Each of the two drive wheels on our die cart is turned about a vertical axis by a gear. I need that gear; 24 a year.

It is driven by a pinion of 20 teeth, module 5, with its axis 220 mm behind the steering axis. The pinion's teeth span heights 482 to 511. The torque at the wheel is 950 N m, with peaks of 1,200.

The gear sits on a spindle face of 100 mm diameter at height 484, round a 49.95 mm pilot that is 19 high. The face has six M10 threads on a 76 mm circle and a 12 mm pin hole at 38 mm radius, on the pinion's side, midway between two threads. An encoder of 50 mm diameter begins at height 507.

The wheel must stop at 90° either way. A fixed 20 mm post for this stands 125 mm ahead of the axis and reaches up to 502, through the gear's plane. Light grease, indoor dust.

Centre distance and pinion fix the teeth: 2 x 220 / 5 - 20 = 68. Peak tooth force is 1,200 / 0.17 = 7.1 kN. At 20 mm width the root sees about 7,060 / (20 x 5 x 0.43) = 164 MPa, which C45 bears. The teeth are hardened against wear. The blank is laser-cut, then bored and hobbed, with the bore ground last so that it runs true after hardening.

20 mm also fits between spindle face and encoder, with 3 mm to spare. The screws' 16 mm heads rise to 514, beside the encoder and 5 mm clear of it.

The end stop needs no extra part. A curved slot, 26 mm wide at 125 mm radius, lets the post pass, and its ends meet the post at ±90°. It lies in the half that the pinion reaches only at full lock, so the other working teeth keep a deeper rim.

Six screws and a 12 mm pin share the 31.6 kN that the peak torque makes at 38 mm radius. Three 55 mm holes lighten the other half.

The model, in CadQuery:

```python
"""Steering gear. Its underside, at height 484, lies on z = 0; z is the steering axis, and y points back to the pinion."""

import math
import cadquery as cq

THICK = 20
CLEARANCE = {3: 3.4, 4: 4.5, 5: 5.5, 6: 6.6, 8: 9, 10: 11, 12: 13.5, 16: 17.5}
MODULE = 5
GEAR_TEETH = 68
BACKLASH = 0.3
GEAR_BORE = 50
GEAR_PCD = 76
STOP_R = 125
STOP_D = 20
STOP_SLOT = 26
GEAR_PIN = 12


def circle_of(diameter, count, start=0):
    return [(diameter / 2 * math.cos(a), diameter / 2 * math.sin(a)) for a in (math.radians(start + 360 * k / count) for k in range(count))]


def gear_outline(teeth):
    """Involute spur teeth of 20 degrees, one of them on +x."""
    pitch, pressure = MODULE * teeth / 2, math.radians(20)
    base, root, tip = pitch * math.cos(pressure), pitch - 1.25 * MODULE, pitch + MODULE

    def involute(radius):
        angle = math.acos(base / radius)
        return math.tan(angle) - angle

    def half(radius):
        return (math.pi * MODULE / 2 - BACKLASH) / (2 * pitch) + involute(pitch) - involute(radius)

    def polar(radius, angle):
        return (radius * math.cos(angle), radius * math.sin(angle))

    step = 2 * math.pi / teeth
    radii = [root + (tip - root) * (k / 4) ** 1.5 for k in range(5)]
    outline = cq.Workplane("XY").moveTo(*polar(root, -half(root)))
    for middle in (k * step for k in range(teeth)):
        rising = [polar(r, middle - half(r)) for r in radii]
        falling = [polar(r, middle + half(r)) for r in reversed(radii)]
        outline = (
            outline.spline(rising[1:], includeCurrent=True)
            .threePointArc(polar(tip, middle), falling[0])
            .spline(falling[1:], includeCurrent=True)
            .threePointArc(polar(root, middle + step / 2), polar(root, middle + step - half(root)))
        )
    return outline.close()


GEAR_BOLTS = circle_of(GEAR_PCD, 6)

outer, inner = STOP_R + STOP_SLOT / 2, STOP_R - STOP_SLOT / 2
outer_x = math.sqrt(outer**2 - (STOP_D / 2) ** 2)
inner_x = math.sqrt(inner**2 - (STOP_D / 2) ** 2)
slot = (
    cq.Workplane("XY")
    .moveTo(outer_x, STOP_D / 2)
    .threePointArc((0, -outer), (-outer_x, STOP_D / 2))
    .lineTo(-inner_x, STOP_D / 2)
    .threePointArc((0, -inner), (inner_x, STOP_D / 2))
    .close()
    .extrude(THICK)
    .edges("|Z and >Y")
    .fillet(5)
)

result = (
    gear_outline(GEAR_TEETH)
    .pushPoints([(0, 0)])
    .circle(GEAR_BORE / 2)
    .pushPoints(GEAR_BOLTS)
    .circle(CLEARANCE[10] / 2)
    .pushPoints([(0, GEAR_PCD / 2)])
    .circle(GEAR_PIN / 2)
    .pushPoints(circle_of(205, 8, 45)[:3])
    .circle(55 / 2)
    .extrude(THICK)
    .cut(slot)
)
```
